An angle encoder hangs under the steering plate of a vehicle's drive unit and reads the steering ring above through a small pinion. It needs a mount that also shields it from knocks. Heights are from the plate's underside, positive up.

- Plate: 12 mm thick, with a 45 mm hole; four M5 × 14 screws from above on a 58 mm circle, reaching 7.5 mm below the plate.
- Encoder: body 38 mm diameter and 40 mm long, its front face at +5; pilot 20 mm, 4 mm high; three M3 threads on a 30 mm circle; 6 mm shaft up to +24; a stiff 12 mm outlet straight down from its tail to −83, where the cable starts.
- The pinion's sleeve, 16 mm in diameter, turns from +10 upward, and the pinion's 27 mm hub from +12.
- The encoder's shaft must stand true to the 45 mm hole, or the teeth bind.
- Dust, splashes and loose objects on the floor.
- 600 a year.

The encoder must be centred in the plate and covered, and one turned piece can do both. Turning also cuts the plate's pilot and the encoder's true to each other.

A 44.96 mm pilot rises into the plate's hole and ends at +9, 1 mm under the sleeve. The encoder goes in from below, against a face at +5. The 4 mm web above it takes three countersunk M3 screws, whose heads must not stand up under the pinion's hub: a 3 mm high cap head would touch it.

Below the plate the cup has a 10 mm thick roof, which gives the M5 screws their full 7.5 mm of thread. Outside the screws a skirt of 86 mm diameter and 4 mm wall hangs down to −85, 2 mm past the encoder's outlet, and the open end lets the cable out. A skirt to −37 would cover the body but not the outlet, which would stand 46 mm out of it, where a knock would lever on the tail. Loads are small, so aluminium 6061-T6 from bar serves; it is painted against wet floors, but for the pilots, their seating faces and the threads, as a coat is thicker than the pilots' 0.02 mm of play.

The model, in CadQuery:

```python
"""Encoder cup."""

from math import hypot
import cadquery as cq

CLEARANCE = {3: 3.4, 4: 4.5, 5: 5.5, 6: 6.6, 8: 9, 10: 11}
COUNTERSINK = 2.24  # ISO 10642 head, in screw diameters
PILOT_PLAY = 0.02  # off the radius of a spigot
EDGE = 0.5  # lead-in chamfer
UNIT_PILOT_R, UNIT_BOLT_R = 22.5, 29  # 45 pilot, 4 x M5 on 58
CUP_R, CUP_END = 43, -85  # 2 past the encoder's outlet
CUP_WALL, CUP_ROOF, CUP_TOP = 4, -10, 9
ENCODER_R = 19
ENCODER_FACE = 5
ENCODER_PILOT_R = 10
ENCODER_BOLT_R = 15
ENCODER_CUP = [(CUP_R - CUP_WALL, CUP_END, EDGE), (CUP_R, CUP_END, EDGE), (CUP_R, 0, EDGE), (UNIT_PILOT_R - PILOT_PLAY, 0), (UNIT_PILOT_R - PILOT_PLAY, CUP_TOP, EDGE),
               (ENCODER_PILOT_R, CUP_TOP), (ENCODER_PILOT_R, ENCODER_FACE, 0.3), (ENCODER_R + 0.5, ENCODER_FACE), (ENCODER_R + 0.5, CUP_ROOF, EDGE), (CUP_R - CUP_WALL, CUP_ROOF)]


def chamfered(corners):
    """The points of an outline whose corners are (r, z) or (r, z, chamfer)."""
    points = []
    for before, (r, z, *size), after in zip([corners[-1], *corners], corners, [*corners[1:], corners[0]]):
        for near in (before, after) if size else ():
            share = size[0] / hypot(near[0] - r, near[1] - z)
            points.append((r + share * (near[0] - r), z + share * (near[1] - z)))
        if not size:
            points.append((r, z))
    return points


def section(corners):
    """Half the section of a turned piece."""
    return cq.Workplane("XZ").polyline(chamfered(corners)).close()


cup = (
    section(ENCODER_CUP)
    .revolve(360, (0, 0, 0), (0, 1, 0))
    .copyWorkplane(cq.Workplane("XY"))
    .polarArray(UNIT_BOLT_R, 0, 360, 4)
    .hole(5)
    .copyWorkplane(cq.Workplane("XY", origin=(0, 0, CUP_TOP)))
    .polarArray(ENCODER_BOLT_R, 0, 360, 3)
    .cskHole(CLEARANCE[3], COUNTERSINK * 3, 90)
)

result = cup
```
